The lid of a teaching robot's controller is also the place where pupils build. Origin: middle of the case's parting plane, y rearward, z up, mm.

It closes on a lower half at z 0, outline 96 × 93. Four 2.2 tapping screws come up at (±32, −21) and (±8, 28) through 4.5 holes in a board that lies from z 4 to 5.6. The lower half carries the board there on screw wells, each with a recess 4.5 × 0.8 in its top. Ten side sockets, 12.8 wide and 14.4 apart, reach up to z 4. Rear sockets and switch at x −17, 0 and 12 need widths of 9, 11 and 4, up to z 4, 6.2 and 2.6. A front cap fixes to it with two 1.7 screws at x ±31.4, z 9.

Two push switches at (±9.3, 17.8) have their buttons at z 12.6, with 0.25 travel and 2.6 N. Lamps and an infrared receiver must work through it.

Blocks: 8 pitch; pin holes 4.9, counterbored 6.2 × 0.8, lips catching 7.1 down; studs 4.9 × 1.8. They load it with 2 N. Annual need 3,000, for classrooms.

Light has to pass and children will press on it, so I mould it in smoked polycarbonate, 1.8 mm thick.

A sunken field at z 17 has 17 block holes in rows of six, five and six. Each has its own tube of 7.1 mm, ending exactly where a pin's lip must snap out, 4.3 mm above the board. Five hollow studs stand at the rear.

The keys are part of the shell: two tongues freed by 1 mm slits and joined at their outer ends. A plunger under each stops 0.3 mm above its button, so the switch is not pressed at rest. This saves two loose caps and their guides.

Four bosses reach down through the board and take the tapping screws, so they locate the board, and the same screws close the case and clamp it. The socket notches are open at the parting and need no slides. Only the cap's seat at the front needs one.

The model, in CadQuery:

```python
"""Upper shell."""

import math
import cadquery as cq

SIDES = (1, -1)  # left, right
DRAFT = 1.0
SLIM_DRAFT = 0.6  # ribs, bosses and bores
SHUT_DRAFT = 3  # edges along which a mould's halves shut on each other
GAP = 0.1  # of a slip fit
CLEAR = 0.25  # round what stands in a window, and in the seams between mouldings
BOARD_T = 1.6
GRID = 8
BLOCK_BORE, BLOCK_CATCH = 4.9, 7.1  # a pin's lip snaps out so far below the face
BLOCK_RECESS_D, BLOCK_RECESS = 6.2, 0.8
BLOCK_TUBE_D = 7.1
STUD_D, STUD_H = 4.9, 1.8
STUD_BORE = 2.8  # under the standard 3.2, so that its wall fills
CASE_SCREW_PILOT = 1.95
CAP_SCREW_PILOT = 1.45
SWITCH_H, SWITCH_LEVER, SWITCH_TRAVEL = 4.4, (2, 4, 1.5), 2
CASE_W = 96
CASE_L = 93
WALL = 1.8
FRONT_CORNER, REAR_CORNER = (35, -CASE_L / 2), (38.5, CASE_L / 2)
SIDE_START, SIDE_END = (CASE_W / 2, -35.5), (CASE_W / 2, 35.5)
SEAM_X, CAP_WALL = 42.3, 2
COVE_R = WALL / 2
BROW_Y, BROW_Z, FACE_TOP = -42, 17, 14.4
HOOD_BROW, HOOD_RIDGE = (34.5, BROW_Y, BROW_Z), (30.3, 10, 21.5)
HOOD_SEAM, HOOD_EAVE_FRONT, HOOD_EAVE_REAR = (SEAM_X, -40.4, 14.7), (*SIDE_START, 10.1), (CASE_W / 2, 16.7, 12.9)
HOOD_FOOT = (19.3, 10.5)
TAIL_Y, TAIL_Z, TAIL_TOP_X, TAIL_TOP_END, TAIL_FACE_TOP = 4, 19.3, 27.5, 41, 13.5
TAIL_KNEE, TAIL_EAVE_REAR = (39, HOOD_FOOT[0], 15.9), (*SIDE_END, 9.4)
FIELD_FRONT_X, FIELD_CORNER, FIELD_RIM = 31.5, (24.8, -11.8), (27, -3.5, 20.4)
FIELD_ROWS, FIELD_Y = (6, 5, 6), -35
STUDS, STUD_Y = 5, 37.8
PAD_OUTLINE, PAD_GROOVE = [(18.7, 31.5), (22.5, TAIL_TOP_END), (22.5, 45.3)], (1, 0.7)
KEY_FRONT = [(3, 14.5), (29, 14.5), (38.5, 17.5), (43, 20)]
KEY_REAR = [(43, 27.9), (37.5, 25.6), (28.5, 21.3), (3, 21.3)]
KEY_SECTION = [(28.5, 20.5), (38.5, 16.7), (43, 12.6)]
KEY_SLIT, KEY_ROOT_X, KEY_AT, KEY_DISH = 1, 42.5, (9.3, 17.8), (6.4, 0.3)
KEY_T = 1.8
PLUNGER_D = 2.4
KEY_PLAY = 0.3
TACT_H = 7
CAP_SCREW_AT = (31.4, 9)
CAP_LUG = (3.8, 6.4)
BOARD_Z = 4
BOARD_TOP = BOARD_Z + BOARD_T
CASE_SCREWS = [(32, -21), (8, 28)]
BOSS_D = 5.4
SPIGOT_D = 4.3
SPIGOT_SINK = 0.8
PORTS, PORT_PITCH = 5, 14.4
PORT_CLEAR = 0.15  # beside a port, at the root of its notch
JACK_X, USB_X, SWITCH_X = -17, 0, 12  # on the rear face
USB, USB_WINDOW = (7.5, 7.6, 2.7), (11, 7)  # USB micro-B
JACK_WIDE = 9  # body width
JACK_HIGH = 11  # height of the front block
PORT_W, PORT_H, PORT_KEY = 12.8, 5, 1.6  # Molex 5268 pattern
FACET = (cq.Vector(*SIDE_START) - cq.Vector(*FRONT_CORNER)).normalized()  # along the front corner facet
FACET_IN = cq.Vector(-FACET.y, FACET.x, 0)
SEAM = cq.Vector(*FRONT_CORNER) + FACET * ((SEAM_X - FRONT_CORNER[0]) / FACET.x)


def lean(height, draft):
    return abs(height) * math.tan(math.radians(draft))


def both(points):
    """The points and their mirror images across x = 0."""
    return [(s * p[0], *p[1:]) for p in points for s in SIDES]


def symmetric(half):
    """A closed outline from its +x half."""
    return [*half, *[(-x, y) for x, y in reversed(half)]]


def outline(points, z=0):
    return cq.Workplane("XY", origin=(0, 0, z)).polyline(points).close()


def placed(tool, points):
    """Copies of a body at these points."""
    shape = tool.val()
    return cq.Workplane(obj=cq.Compound.makeCompound([shape.moved(cq.Location(cq.Vector(*p))) for p in points]))


def turned(profile):
    """A round body from its (r, z) profile."""
    return cq.Workplane("XZ").polyline(profile).close().revolve(360, (0, 0, 0), (0, 1, 0))


def cone(d, height, draft=SLIM_DRAFT):
    """A drafted pin, d across at z = 0, that narrows towards z = height."""
    return turned([(0, 0), (d / 2, 0), (d / 2 - lean(height, draft), height), (0, height)])


def wedge(width, length, height, draft=SLIM_DRAFT):
    """A drafted block, width x length at z = 0, that narrows towards z = height."""
    less = 2 * lean(height, draft)
    return (
        cq.Workplane("XY")
        .rect(width, length)
        .workplane(offset=height)
        .rect(width - less, length - less)
        .loft(ruled=True)
    )


def block_hole():
    """For a building-block pin, down from the face at z = 0."""
    return cone(BLOCK_BORE + GAP, -BLOCK_CATCH).union(cone(BLOCK_RECESS_D, -BLOCK_RECESS, DRAFT))


def facet(a, b, c):
    """The plane through three points, facing out of the case."""
    a, b, c = cq.Vector(a), cq.Vector(b), cq.Vector(c)
    normal = (b - a).cross(c - a).normalized()
    return cq.Plane(a, b - a, normal if normal.dot(a - cq.Vector(0, 0, 3)) > 0 else normal * -1)


def across(p, q):
    """A facet that runs along x through two (y, z) points."""
    return facet((0, *p), (1, *p), (0, *q))


def along(p, q):
    """A facet that runs along y through two (x, z) points."""
    return facet((p[0], 0, p[1]), (p[0], 1, p[1]), (q[0], 0, q[1]))


def flat(z):
    """A level facet."""
    return cq.Plane((0, 0, z), (1, 0, 0), (0, 0, 1))


def walls(draft=DRAFT):
    """The walls round the plan, drafted upwards from the parting."""
    plan = [(0, FRONT_CORNER[1]), FRONT_CORNER, SIDE_START, SIDE_END, REAR_CORNER, (0, REAR_CORNER[1])]
    out = []
    for p, q in zip(plan, plan[1:]):
        run = (cq.Vector(*q) - cq.Vector(*p)).normalized()
        inward = cq.Vector(-run.y, run.x, 0) * math.tan(math.radians(draft))
        out.append(facet((*p, 0), (*q, 0), cq.Vector(*p) + inward + cq.Vector(0, 0, 1)))
    return out


def beyond(plane, inset=0):
    """The space outside a facet."""
    return cq.Workplane(plane).workplane(offset=-inset).rect(400, 400).extrude(200)


def faceted(planes, inset, z0, z1, radius=0):
    """A block from z0 to z1, trimmed by the planes and by their mirror images; the radius rounds all edges but those of its base."""
    block = cq.Workplane("XY", origin=(0, 0, z0)).box(CASE_W + 20, CASE_L + 20, z1 - z0, centered=(True, True, False))
    for plane in planes:
        waste = beyond(plane, inset)
        block = block.cut(waste)
        if abs(plane.zDir.x) > 1e-6:
            block = block.cut(waste.mirror("YZ"))
    if radius:
        block = block.edges().filter(lambda e: abs(e.Center().z - z0) > 1e-4).fillet(radius)
    return block


def hood_facets():
    return [
        across((-CASE_L / 2, FACE_TOP), (BROW_Y, BROW_Z)),
        across((BROW_Y, BROW_Z), HOOD_RIDGE[1:]),
        across(HOOD_RIDGE[1:], HOOD_FOOT),
        facet(HOOD_BROW, HOOD_RIDGE, HOOD_SEAM),
        facet(HOOD_SEAM, HOOD_EAVE_FRONT, HOOD_EAVE_REAR),
    ]


def tail_facets():
    return [
        cq.Plane((0, TAIL_Y, 0), (1, 0, 0), (0, -1, 0)),
        flat(TAIL_Z),
        across((TAIL_TOP_END, TAIL_Z), (CASE_L / 2, TAIL_FACE_TOP)),
        along((TAIL_TOP_X, TAIL_Z), (TAIL_KNEE[0], TAIL_KNEE[2])),
        facet(TAIL_KNEE, (CASE_W / 2, *HOOD_FOOT), TAIL_EAVE_REAR),
    ]


def upper_body(inset, z0, radius=0):
    """The faceted upper half, or the room inside it with its corners rounded."""
    floor_corner = (*FIELD_CORNER, BROW_Z)
    ramps = [across(floor_corner[1:], FIELD_RIM[1:]), facet((FIELD_FRONT_X, BROW_Y, BROW_Z), floor_corner, FIELD_RIM)]
    ramps = [cq.Plane(p.origin, p.xDir, p.zDir * (-1 if p.zDir.z > 0 else 1)) for p in ramps]
    hood = faceted(walls() + hood_facets(), inset, z0, 30, radius)
    tail = faceted(walls()[2:] + tail_facets(), inset, z0, 30, radius)
    return hood.union(tail).cut(faceted(ramps, -inset, BROW_Z - inset, 30))  # the sunken field of holes


def cap_band(gap, z, reach=12):
    """The plan of the front cap, grown by the gap and running out ahead of the case."""
    end, depth = SEAM + FACET * gap, CAP_WALL + gap
    inner = end + FACET_IN * depth
    corner = inner - FACET * ((inner.y - FRONT_CORNER[1] - depth) / FACET.y)
    outer = end - FACET_IN * reach
    points = symmetric([(p.x, p.y) for p in (outer, inner, corner)])
    return cq.Wire.makePolygon([cq.Vector(x, y, z) for x, y in points], close=True)


def cap_room(height):
    """What a shell leaves free for the cap; the seam opens with the draft."""
    bands = [cap_band(CLEAR, 0), cap_band(CLEAR + lean(height, SLIM_DRAFT), height)]
    return cq.Workplane(obj=cq.Solid.makeLoft(bands, True))


PORT_YS = [(k - (PORTS - 1) / 2) * PORT_PITCH for k in range(PORTS)]


def windows(reach=4):
    """The notches for the sockets in the upper shell, running out through the wall. They open towards the parting, where both shells' are of one width."""
    lever_z = BOARD_Z - SWITCH_H / 2
    usb_z = BOARD_Z - USB[2] / 2
    rear = [
        (JACK_X, JACK_WIDE + 2 * CLEAR, BOARD_Z - JACK_HIGH - CLEAR, BOARD_Z + CLEAR),
        (USB_X, USB_WINDOW[0], usb_z - USB_WINDOW[1] / 2, usb_z + USB_WINDOW[1] / 2),
        (SWITCH_X, SWITCH_LEVER[0] + SWITCH_TRAVEL + 1, 0, lever_z + SWITCH_LEVER[2] / 2 + 0.5),
    ]

    def notch(width, low, high, key=0):
        mouth = width / 2 + lean(max(high, -low), SHUT_DRAFT)
        root = mouth - lean(high, SHUT_DRAFT)
        right = [(root, high - key), (root - key, high)] if key else [(root, high)]
        return [(mouth, 0), *right, (-root, high), (-mouth, 0)]

    notches = cq.Workplane("XY")
    port = notch(PORT_W + 2 * PORT_CLEAR, BOARD_Z - PORT_H - CLEAR, BOARD_Z + CLEAR, PORT_KEY)
    for s in SIDES:
        for y in PORT_YS:
            face = cq.Plane((s * (CASE_W / 2 + reach), y, 0), (0, -s, 0), (-s, 0, 0))
            notches.add(cq.Workplane(face).polyline(port).close().extrude(reach + 3))
    for x, width, low, high in rear:
        face = cq.Workplane("XZ", origin=(x, CASE_L / 2 + reach, 0))
        notches.add(face.polyline(notch(width, low, high)).close().extrude(reach + 3))
    return notches


def cap_screw_holes():
    return (
        cq.Workplane("XZ", origin=(0, BROW_Y + GAP, 0))
        .pushPoints(both([CAP_SCREW_AT]))
        .circle(CAP_SCREW_PILOT / 2)
        .extrude(-(CAP_LUG[1] - 1))
    )


FIELD_PLACES = [((k - (n - 1) / 2) * GRID, FIELD_Y + row * GRID, BROW_Z) for row, n in enumerate(FIELD_ROWS) for k in range(n)]
SHELL_FRONT = across((BROW_Y + GAP, 0), (BROW_Y + GAP + lean(BROW_Z, SLIM_DRAFT), BROW_Z))


def key_body(inset):
    """Both keys, which stand proud at their tips and run out flush at their roots, or the room under them."""
    section = [flat(KEY_SECTION[0][1]), along(*KEY_SECTION[:2]), along(*KEY_SECTION[1:])]
    return (
        outline(KEY_FRONT + KEY_REAR, BOARD_TOP)
        .extrude(TAIL_Z)
        .intersect(faceted(section, inset, 0, 30))
        .mirror("YZ", union=True)
    )


key, key_top = KEY_FRONT + KEY_REAR, KEY_SECTION[0][1]

# round the stud pad
(x0, y0), (x1, y1), (x2, y2), w = *PAD_OUTLINE, PAD_GROOVE[0]
groove = (
    outline(symmetric([(x0 + 0.7 * w, y0 - w), (x1 + w, y1), (x2 + w, y2)]), TAIL_FACE_TOP)
    .extrude(TAIL_Z)
    .cut(outline(symmetric(PAD_OUTLINE), TAIL_FACE_TOP).extrude(TAIL_Z))
    .cut(upper_body(PAD_GROOVE[1], -1))
)

# the screw bosses and the lugs for the cap's screws
bosses = placed(cone(BOSS_D, TAIL_Z, -SLIM_DRAFT), [(*p, BOARD_TOP) for p in both(CASE_SCREWS)])
lugs = placed(
    wedge(*CAP_LUG, TAIL_Z, -SLIM_DRAFT),
    [(x, BROW_Y + CAP_LUG[1] / 2, z - 2.2) for x, z in both([CAP_SCREW_AT])],
)
fittings = bosses.union(lugs).intersect(upper_body(WALL / 2, -1))

shell = (
    upper_body(0, 0)
    .union(key_body(0))
    .cut(upper_body(WALL, -1, COVE_R))
    .cut(key_body(KEY_T))
    .union(fittings)
)

dishes = (
    cq.Workplane("XY", origin=(0, 0, key_top))
    .pushPoints(both([KEY_AT]))
    .circle(KEY_DISH[0] / 2)
    .extrude(-KEY_DISH[1])
)
plunger_z = BOARD_TOP + TACT_H + KEY_PLAY
plungers = placed(
    cone(PLUNGER_D, key_top - KEY_T / 2 - plunger_z, -DRAFT),
    [(*p, plunger_z) for p in both([KEY_AT])],
)
shell = shell.cut(dishes).union(plungers).cut(groove)

# the slits that free the keys
slits = (
    outline(key, BOARD_TOP + 2)
    .offset2D(KEY_SLIT, "intersection")
    .extrude(TAIL_Z)
    .cut(outline(key, BOARD_TOP + 2).extrude(TAIL_Z))
    .intersect(cq.Workplane("XY").box(2 * KEY_ROOT_X, CASE_L, 100))
    .mirror("YZ", union=True)
)
shell = shell.cut(slits)

tubes = placed(cone(BLOCK_TUBE_D, 1 - BLOCK_CATCH), [(x, y, z - 1) for x, y, z in FIELD_PLACES])
shell = shell.union(tubes).cut(placed(block_hole(), FIELD_PLACES))

studs = (
    cq.Workplane("XY", origin=(0, STUD_Y, TAIL_Z))
    .rarray(GRID, 1, STUDS, 1)
    .circle(STUD_D / 2)
    .circle(STUD_BORE / 2)
    .extrude(STUD_H)
)
shell = shell.union(studs)

spigot_z = BOARD_Z - SPIGOT_SINK + CLEAR
spigot_places = [(*p, spigot_z) for p in both(CASE_SCREWS)]
spigot = turned([
    (0, 0),
    (SPIGOT_D / 2 - 0.2, 0),
    (SPIGOT_D / 2, 0.3),
    (SPIGOT_D / 2, BOARD_TOP - spigot_z),
    (0, BOARD_TOP - spigot_z),
])
shell = (
    shell.union(placed(spigot, spigot_places))
    .cut(placed(cone(CASE_SCREW_PILOT, BROW_Z - WALL - spigot_z), spigot_places))
    .cut(windows())
    .cut(cap_room(TAIL_Z))
    .cut(beyond(SHELL_FRONT))
    .cut(cap_screw_holes())
)

result = shell
```
